Each lifter grips smooth glass, stone or sheet with four of these, 330 mm apart, so 2400 are made a year. The part is carried by a metal disc, 210 mm across and 10 mm thick, whose air port lies 77 mm from the centre, and it also holds a filter screen of 20 x 1.5 mm over that port. At 54 kPa of vacuum it normally carries 785 N; if half the system fails it carries 1570 N, and must still pull twice that. The load may hang flat or upright, in dry surroundings, and the part must seal before the pump has drawn any vacuum.

Twice 1570 N at 54 kPa needs 582 cm2, a circle of 272 mm. The lip seals somewhere inside its edge, so I make it 305 mm along the row, which leaves 25 mm to the next pad.

That covers a flat load only. Upright, friction carries it: a 272 mm circle presses with 3140 N, and at the usual coefficient of 0.5 for rubber on dry glass or stone that holds 1570 N, half of what is needed. The sealed area must be 1163 cm2, so the pad is an oblong with round ends, 305 x 520 mm, that lies across the row. It seals 272 x 487 mm, or 1166 cm2, which presses with 6296 N and holds 3148 N upright, just over the 3140 N needed.

A round disc would leave the pad's ends without backing. I ask the disc's designer for an oblong one with round ends, 210 x 425 mm and still 10 mm thick, with its port and other holes where they are. The pad's seat is drawn for it. With aluminium discs, the four pads and discs make the lifter about 6.5 kg heavier.

Natural rubber of 55 Shore A follows the surface and grips it. It is pressed and cured onto the primed disc, so the bond carries the load without screws through the seal.

The lip thins to 1.5 mm at its edge and stands 14 mm below the face, so it touches first and seals under the lifter's weight. Vacuum then draws the load against three tread rings, 2 mm high, which take the pressure and the friction. Eight gaps in each ring let air reach the port from every groove.

The port is 6 mm wide, inside the inner ring. Its pocket is 19.4 mm, so it grips the 20 mm screen. There is 4 mm of rubber under the disc, and a rim round its edge.

The part in CadQuery (millimetres):

```python
"""Pad. Natural rubber, 55 Shore A, moulded onto the disc. The lip seals; under vacuum the treads bear on the load."""

import cadquery as cq

PAD_D, PAD_L = 305, 520  # along the row, and across it: an upright load hangs by friction, which needs the length
PAD_STRAIGHT = PAD_L - PAD_D  # between the round ends of pad, treads and disc
PAD_BACK_D = 229
PAD_H = 28
PAD_RIM_H, PAD_LIP_T = 3, 1.5
PAD_FACE_Z, PAD_FACE_D = 14, 226
TREAD_RS, TREAD_W, TREAD_H, TREAD_GAP = (30, 55, 100), 10, 2, 8  # rings that the load bears on
DISC_D, DISC_T = 210, 10
PAD_PORT_R, PAD_PORT_D, SCREEN_D, SCREEN_T = 77, 6, 20, 1.5


def bore(body, point, d, depth):
    """A round bore upwards from point."""
    return body.cut(cq.Workplane("XY", origin=point).circle(d / 2).extrude(depth))


seat = PAD_H - DISC_T
corners = [(0, PAD_FACE_Z), (PAD_FACE_D / 2, PAD_FACE_Z), (PAD_D / 2 - 3, 0), (PAD_D / 2, 0), (PAD_D / 2, PAD_LIP_T),
           (PAD_BACK_D / 2, PAD_H - PAD_RIM_H), (PAD_BACK_D / 2, PAD_H), (DISC_D / 2, PAD_H), (DISC_D / 2, seat), (0, seat)]
profile = (
    cq.Sketch()
    .polygon(corners + corners[:1])
    .vertices(cq.selectors.NearestToPointSelector((PAD_FACE_D / 2, PAD_FACE_Z, 0)))
    .fillet(12)
    .reset()
    .vertices(cq.selectors.NearestToPointSelector((PAD_BACK_D / 2, PAD_H - PAD_RIM_H, 0)))
    .fillet(3)
    .reset()
)

# An oblong along y: the profile makes its straight middle and turns about its two ends
middle = cq.Workplane("XZ").placeSketch(profile).extrude(PAD_STRAIGHT / 2, both=True).mirror("YZ", union=True)
end = cq.Workplane("XZ", origin=(0, PAD_STRAIGHT / 2, 0)).placeSketch(profile).revolve(180, (0, 0, 0), (0, 1, 0))
part = middle.union(end).union(end.mirror("XZ"))

tread_plane = cq.Workplane("XY", origin=(0, 0, PAD_FACE_Z - TREAD_H))
gap = tread_plane.box(PAD_L, TREAD_GAP, TREAD_H, centered=(True, True, False))
for r in TREAD_RS:
    outer, inner = 2 * r + TREAD_W, 2 * r - TREAD_W
    tread = (
        tread_plane
        .slot2D(PAD_STRAIGHT + outer, outer, 90)
        .slot2D(PAD_STRAIGHT + inner, inner, 90)
        .extrude(TREAD_H)
    )
    for angle in (0, 45, 90, 135):
        tread = tread.cut(gap.rotate((0, 0, 0), (0, 0, 1), angle))
    part = part.union(tread)

part = bore(part, (0, PAD_PORT_R, PAD_FACE_Z), SCREEN_D - 0.6, SCREEN_T)  # grips the screen
part = bore(part, (0, PAD_PORT_R, PAD_FACE_Z), PAD_PORT_D, PAD_H)

result = part
```
